- One of two bearings for the hinge pin of a sheet guard. The guard weighs about 2 kg and is swung open by hand through 93°.
- Datum: the hinge axis, 5.5 mm above a steel table 10 mm thick.
- The pin is 6 mm and loose in the guard. The two bearings must also keep it from sliding out.
- The guard's lower edge is curled round the pin to an outside radius of 5.15 mm. At each end it is cut away over 10.5 mm of length and 6 mm above and below the axis; the bearing stands there.
- Behind the axis the table is free for 14.15 mm. There the cutter's bed begins, a steel plate 20 mm thick that lies on the table.
- With the guard in place, tools reach only the table's underside.
- Allow for a hand's pull of 100 N.
- 240 a year.

The cut-away gives 10.5 mm of length, so the lug is 10 thick and leaves 0.5 to the guard. It is 11 high, which puts its centre on the hinge axis when it stands on the table. The round nose, radius 5.5, carries on the line of the curled edge.

The pin's socket is 6.1 across and blind, 7.5 deep. With one lug at each end the pin is trapped without clips, and turning the lug over makes it left or right.

Fastening has to come from below: an M5 screw through the table into a thread 8.5 mm behind the axis. That leaves 2.9 mm between thread and socket. The tail ends 13.5 mm behind the axis, with 2.5 mm of steel behind the thread and 0.65 mm of air before the cutter's bed. A pull of 100 N is small for one M5.

It is milled from S235 bar and painted with the guard's colour. The piece is small and solid, so bar wastes little.

The part in CadQuery (millimetres):

```python
"""Guard lug."""

import cadquery as cq

PLAY = 0.1  # slides
GUARD_PIN_D = 6
LUG_W = 10
LUG_H = 11
LUG_SOCKET = 7.5
LUG_SCREW_Y = 8.5
LUG_TAIL = 13.5


def make_guard_lug():
    """The pin's socket is blind, and opens toward the guard."""
    end = cq.Workplane("YZ", origin=(-LUG_W / 2, 0, 0))
    socket = end.circle((GUARD_PIN_D + PLAY) / 2).extrude(LUG_SOCKET)
    screw_hole = (
        cq.Workplane("XY", origin=(0, LUG_SCREW_Y, -LUG_H / 2))
        .circle(5 / 2)
        .extrude(LUG_H)
    )
    return (
        cq.Workplane("XY")
        .box(LUG_W, LUG_TAIL, LUG_H, centered=(True, False, True))
        .union(end.circle(LUG_H / 2).extrude(LUG_W))
        .cut(socket)
        .cut(screw_hole)
    )


result = make_guard_lug()
```
